A 160 kg laboratory machine rolls on four castors, and this cross member carries two of them under its 4 mm floor plate; 400 are needed a year. Measured from the middle of its length, the castors' M12 stems stand 290 mm to each side and pass up through the member and the plate to a nut, with 44 mm flanges bearing below, 60 mm under the plate; round each stem stands a loose spacer, 18 mm outside and 57 mm long, put in from above. Corner posts press on the plate 323 mm from the middle, the skirt leaves 696 mm between its sides, and on an uneven floor one castor may carry 800 N.

The space under the plate is 60 mm high, so I take stock square tube, 60 × 60 × 3 mm in S235, sawn to 696 mm to meet the skirt at both ends. It welds to the plate without any bending.

The post stands 33 mm outside the castor, so the beam sees 800 × 33 = 26,400 N·mm. Even across the holes that is under 3 MPa.

The holes differ from top to bottom. Below, 13 mm passes the M12 stem. Above, 18.3 mm lets the spacer drop in and stand on the lower wall, where its 57 mm brings it flush with the top. The nut then clamps through the spacer, and the tube's walls don't cave in. A drilling jig sets both pairs. The beam is powder coated after welding.

The part in OpenSCAD (millimetres):

```openscad
// Castor beam. z runs along the tube from one end, so the middle of its length
// is at z = INNER; the top, which meets the floor plate, faces +x.

$fn = 96;

HALF = 350;
SHEET = 2;
INNER = HALF - SHEET;
BEAM = 60;
BEAM_WALL = 3;
CASTOR_X = 290;

eps = 0.01;

module rounded_rect(w, d, r) {
    offset(r = r) offset(delta = -r) square([w, d], center = true);
}

module box_tube(w, d, wall, length) {
    difference() {
        linear_extrude(length) rounded_rect(w, d, wall + 1);
        translate([0, 0, -eps])
            linear_extrude(length + 2 * eps)
                rounded_rect(w - 2 * wall, d - 2 * wall, 1);
    }
}

difference() {
    box_tube(BEAM, BEAM, BEAM_WALL, 2 * INNER);
    for (hole = [[13, -1], [18.3, 1]], x = [-CASTOR_X, CASTOR_X]) {
        d = hole[0];
        side = hole[1];
        translate([side * BEAM / 2, 0, INNER + x])
            rotate([0, -side * 90, 0])
                translate([0, 0, -eps])
                    cylinder(d = d, h = BEAM_WALL + 2 * eps);
    }
}
```
